The swing axis of our handling robot ends at a pivoting lever cut from 25 mm plate. I need the piece that sits on the lever's edge and takes the blow against a cast lug on the base.

Take the lever's edge as datum. The seat there is 50 mm long and 25 mm wide, with an M6 thread in its middle. When the stop is reached, the lug's face stands parallel to the seat, 52 mm away. The lever's pivot is 115 mm from the thread, measured along the seat, and 35 mm behind it. The base's wall is 30 mm from the plate's mid-plane.

In normal use the drive may lean on the piece with 34 kN, and that must leave no mark. In a runaway it has to take up 3.24 kJ within 25 mm. After that the customer fits a new one. Indoor air, 0 to 45 °C. We need 1,600 a year.

A piece that is thrown away after one blow should be cheap and should yield evenly, so this is a cup turned from S235 bar and zinc-plated. Its wall folds up lengthwise.

The energy over 24 mm asks for a mean force of 135 kN. A tube of 44 mm with a 3 mm wall has a section of π × 41 × 3 = 386 mm², and I estimate that it folds at about that force. Cups from the bar in use must be crushed to confirm it. At 34 kN the wall sees 88 MPa and stays elastic. At the rim the chamfer leaves half the wall, π × 39.5 × 1.5 = 186 mm², which sees 183 MPa. S235 bar of this thickness yields at 215 MPa, so the margin there is small: load the test cups to 34 kN first and look for a mark.

The cup is 52 mm long, to meet the lug. It is wider than the 25 mm plate, so a 14 mm floor carries the overhanging wall's load back to the seat. That leaves 38 mm of wall, of which 24 fold on the cup's axis. The lever turns by about 13° meanwhile, so the wall folds about 29 mm on the side away from the pivot and 19 mm on the near side. The crushing test must tilt the seat in the same way, and show that the far side, with 9 mm left, doesn't go solid before the energy is taken up. A 1.5 mm chamfer on the rim starts the first fold there. One 6.6 mm hole takes the screw, whose head lies inside the cup.

The model, in FreeCAD:

```python
"""Crush cup."""

import FreeCAD as App
import Part
from FreeCAD import Vector

LEAD_IN = 0.6
CLEAR = {3: 3.4, 4: 4.5, 5: 5.5, 6: 6.6, 8: 9, 10: 11, 12: 13.5, 16: 17.5}
CRUSH_D, CRUSH_WALL, CRUSH_FLOOR, CRUSH_LENGTH = 44, 3, 14, 52
CRUSH_BOLT = 6

C = LEAD_IN


def cup_profile(d, wall, length, bolt, grip):
    """A crush cup, screwed down by its floor; the rim's chamfer starts the first fold."""
    outer, inner, hole = d / 2, d / 2 - wall, CLEAR[bolt] / 2
    rim = wall / 2
    return [(hole, 0), (outer - C, 0), (outer, C), (outer, length - rim), (outer - rim, length),
            (inner, length), (inner, grip), (hole, grip)]


def turned(profile):
    """Revolves a profile of (radius, z) about the z axis."""
    points = [Vector(r, 0, z) for r, z in profile]
    face = Part.Face(Part.makePolygon(points + points[:1]))
    return face.revolve(Vector(0, 0, 0), Vector(0, 0, 1), 360)


CRUSH_CUP_PROFILE = cup_profile(CRUSH_D, CRUSH_WALL, CRUSH_LENGTH, CRUSH_BOLT, CRUSH_FLOOR)

result = turned(CRUSH_CUP_PROFILE)
Part.show(result)
```
